This frame ties together the tops of four uprights that guide a stack of microplates, and holds the rack's carrying bail. Datum: the frame's underside, over the stack's middle, x outward, in mm.

- M4 screw ports: (72.3, ±35.0), (56.1, ±51.2) and (-71.4, ±50.3).
- The uprights' bevelled ends form a mouth of 132.2 x 90.0. Plates come down by hand and must not catch on them.
- A gripper, 110 wide over a length of 74, passes through the middle. Its wrist, 50 wide, comes in from the -x end.
- The bail's legs are 148 apart inside and pivot at x 35, 9.5 up, with a 1 mm washer inside each.
- The bail needs a rest under its legs, 3 up. Upright, it needs a stop at x 44.5, y 74 to 77.
- Lifting load: 115 N, through both pivots.
- 900 a year, wiped with ethanol.

Plates, a gripper and its wrist all pass through this frame, so little more than an edge remains. I laser-cut it from 3.04 mm 5052-H32 sheet, which also bends into the two lugs for the bail.

The mouth is 131.6 x 89.4 mm. It overhangs the uprights' ends by 0.3 mm, more than the 0.25 mm that M4 screws can shift in 4.5 mm holes, so no upright's end shows as a ledge. A milled 1.5 mm chamfer leads plates in.

For the gripper the middle opens to 90 x 116 mm, 3 mm a side at its widest. The inner end is open over 57.6 mm for the wrist.

That leaves side strips 7 mm wide. Each lug pulls with 57.5 N, 10 mm from the end of a 90 mm strip: 57.5 x 10 x 80² / 90² = 454 N mm, or 42 MPa in bending. The bail's leg pulls 14 mm outside the strip's middle, so twist adds 57.5 x 14 x 80 / 90 = 716 N mm, or 44 MPa in shear. Together that makes about 87 MPa, against a typical yield of 193 MPa.

An ear beside each lug does two jobs. The folded bail lies on its top, and the upright bail stops against its edge.

The part in build123d (millimetres):

```python
"""Top frame."""

from math import cos, radians, sin
from build123d import *

X, Y, Z = Vector(1, 0, 0), Vector(0, 1, 0), Vector(0, 0, 1)
SIDES = (-1, 1)


def polar(r, angle):
    return r * cos(radians(angle)), r * sin(radians(angle))


def grid(w, h, x=0, y=0):
    return [(x + i * w / 2, y + j * h / 2) for i in SIDES for j in SIDES]


def on(way, level, points):
    """Places that face along an axis, at a level on it; points give the other two coordinates."""
    k = [abs(v) for v in way].index(1)
    return [Plane((*p[:k], level, *p[k:]), x_dir=Y if k == 0 else X, z_dir=way).location for p in points]


def at(*levels):
    """Each place of one list, within each place of the list before it."""
    places = [Pos()]
    for level in levels:
        places = [a * b for a in places for b in (level if isinstance(level, list) else [level])]
    return places


SHEET = 1.52
BEND_R = 2
THICK = 3.04
THICK_BEND_R = 3.1
CLEAR = {2: 2.4, 2.5: 2.9, 3: 3.4, 4: 4.5, 5: 5.5, 6: 6.6, 8: 9}
NEST_L, NEST_W = 128.6, 86.4  # SBS nest, at the floor
FLARE = 0.6
LEAD_IN = 1.2
MOUTH = [size + 2 * (FLARE + LEAD_IN - 0.3) for size in (NEST_L, NEST_W)]  # the top frame overhangs the bevels by more than its screws' play
FLOOR_T = 6.35
POST_H = 535
GUIDE_LEG = 15
POST_PORTS = [polar(11.5, 45 + s * 95) for s in SIDES]
GUIDE_PORTS = [(-10, 6.5), (6.5, -10), (6.5, 6.5)]
TOP_Z, TOP_T, TOP_CHAMFER = FLOOR_T + POST_H, THICK, 1.5
LUG_X = 35
LUG_Y = 73
BAIL_L = 58
BAIL_W = 13
BAIL_TOE = 9.5
PIVOT_L = 4
POST_FEET = [Pos(NEST_L / 2, s * NEST_W / 2, FLOOR_T) * Rot(Z=45 * s - 45) for s in SIDES]
POST_TOPS = at(POST_FEET, Pos(FLARE, FLARE, POST_H))
TOP_SCREWS = at(POST_TOPS, on(Z, TOP_T, POST_PORTS)) + at(Rot(Z=180), POST_TOPS, on(Z, TOP_T, GUIDE_PORTS[2:]))
PIVOT_Z = TOP_T + BAIL_W / 2
PIVOTS = [on(s * Y, s * LUG_Y, [(LUG_X, PIVOT_Z)])[0] for s in SIDES]


def drill(places, d, depth=None):
    with Locations(*at(places)):
        Hole(d / 2, depth)


def bent(points, t=SHEET, r=BEND_R):
    """The section of a bent sheet whose middle line runs through the points."""
    with BuildSketch() as section:
        with BuildLine():
            FilletPolyline(*points, radius=r + t / 2)
        trace(line_width=t)
    return section.sketch


def top_frame_blank():
    """Open at the rear for the arm and at the sides for the fingers; two lugs carry the bail, and two ears stop it."""
    with BuildPart() as frame:
        with BuildSketch() as plan:
            with Locations((LUG_X + BAIL_L, 0)):
                Rectangle(172, 130, align=(Align.MAX, Align.CENTER))
            fillet(plan.vertices().group_by(Axis.X)[-1], 24)
            fillet(plan.vertices().group_by(Axis.X)[0], 12)
            with Locations((LUG_X + BAIL_TOE, 0)):
                Rectangle(8, 2 * (LUG_Y + PIVOT_L), align=(Align.MIN, Align.CENTER))
            fillet(plan.vertices().filter_by(lambda v: abs(v.Y) > LUG_Y).group_by(Axis.X)[-1], 4)
        extrude(amount=TOP_T)
        with BuildSketch(Plane.YZ.offset(LUG_X)):
            y, z = LUG_Y - TOP_T / 2, TOP_T + BAIL_W
            add(bent([(-y, z), (-y, TOP_T / 2), (y, TOP_T / 2), (y, z)], TOP_T, THICK_BEND_R))
        extrude(amount=6, both=True)
        fillet(frame.edges().filter_by(Axis.Y).group_by(Axis.Z)[-1], 4)
        with BuildSketch():
            Rectangle(*MOUTH)
            RectangleRounded(90, 116, 4)
            Rectangle(NEST_L, NEST_W + 2 * (FLARE - GUIDE_LEG), align=(Align.MAX, Align.CENTER))
            with Locations(*grid(*MOUTH)):
                Circle(2.5)
        extrude(amount=TOP_T, mode=Mode.SUBTRACT)
        drill(at(Pos(0, 0, -TOP_Z), TOP_SCREWS), CLEAR[4])
    return frame.part


with BuildPart() as frame:
    add(top_frame_blank())
    for lead in (0, TOP_CHAMFER):
        with BuildSketch(Plane.XY.offset(TOP_T - TOP_CHAMFER + lead)):
            Rectangle(*[size + 2 * lead for size in MOUTH])
    loft(mode=Mode.SUBTRACT)
    drill(PIVOTS, 4.2, 2 * TOP_T)

result = frame.part
```
